- Joins a drone's boom to its wing; two posts per boom, 169 mm apart.
- Datum: the axis of the boom's carbon tube, 25 mm outside.
- Wing: a flat 16 mm square aluminium face, 26.5 mm above the datum. An M6 bolt comes down through it and reaches 11 to 12 mm below that face. A hollow dowel round the bolt, 8 mm outside, must sit 3 mm deep in this part.
- The tube is already cross-drilled for a level 2 mm pin, 30 mm long and straight below the bolt, which sets place and angle.
- Leads run alongside. They leave clear a 15.9 mm radius round the datum and, above the tube, 8.9 mm each side of the middle.
- Load: 450 N up or down, from rotors or tail; bolt tightened to 4 N m.
- Damp air. 240 a year.

The part is a collar for the tube with an upright neck for the bolt. The collar is 31 mm across with a 25.1 mm bore, which leaves a 2.95 mm wall and just clears the leads.

The neck is 14 mm wide. That leaves 3 mm beside the dowel's 8.05 mm seat and stays clear of the leads. Below the seat there are 11 mm of metal down to the tube, and the bolt finds 8 to 9 mm of thread, well over its own diameter. It stops short of the tube.

The post is 14 mm long. The load acts across the tube, so it bears on 25 × 14 = 350 mm² of glue; 450 N is 1.3 MPa, which is still little for structural glue. The pin mainly holds the angle while the glue cures, so that both necks face the wing squarely.

It is milled from 6061 bar, with R3.5 where neck meets collar. Thread, seat and pin hole are made in one jig, because their alignment sets the boom's. Anodising keeps bare aluminium off the carbon, where damp would corrode it.

The part in CadQuery (millimetres):

```python
"""Boom post. Z runs along the tube's axis, with bolt and pin at Z = 0; +Y is up, toward the wing."""

import cadquery as cq

WING_Z = 339
SEAT_Z = -12.5
PILOT = (8, 6.4, 14)
PILOT_IN = 3
BOOM_Z = 300
BOOM_TUBE = (25, 23)
RING_R = 15.5
POST_W = 14
CROSS_PIN = (2, 30)  # diameter, length; sets the place and the angle of the post on the tube

PILOT_SEAT = (PILOT[0] + 0.05, PILOT_IN)
POST_TOP = WING_Z + SEAT_Z - BOOM_Z

# A collar for the boom's tube, with a head POST_W wide that reaches up to POST_TOP.
head = cq.Workplane("XY").box(POST_W, POST_TOP, POST_W, centered=(True, False, True))
post = (
    cq.Workplane("XY")
    .circle(RING_R)
    .extrude(POST_W / 2, both=True)
    .union(head)
    .edges("|Z")
    .edges(cq.selectors.BoxSelector((-RING_R, 1, -1), (RING_R, POST_TOP - 1, 1)))
    .fillet(3.5)
)

post = post.faces(">Z").workplane(origin=(0, 0, 0)).hole(BOOM_TUBE[0] + 0.1)

pin_hole = cq.Workplane("YZ").circle((CROSS_PIN[0] + 0.05) / 2).extrude(RING_R + 1, both=True)
post = post.cut(pin_hole)

result = (
    post.faces(">Y")
    .workplane(origin=(0, POST_TOP, 0))
    .cboreHole(6, *PILOT_SEAT, depth=POST_TOP)
)
```
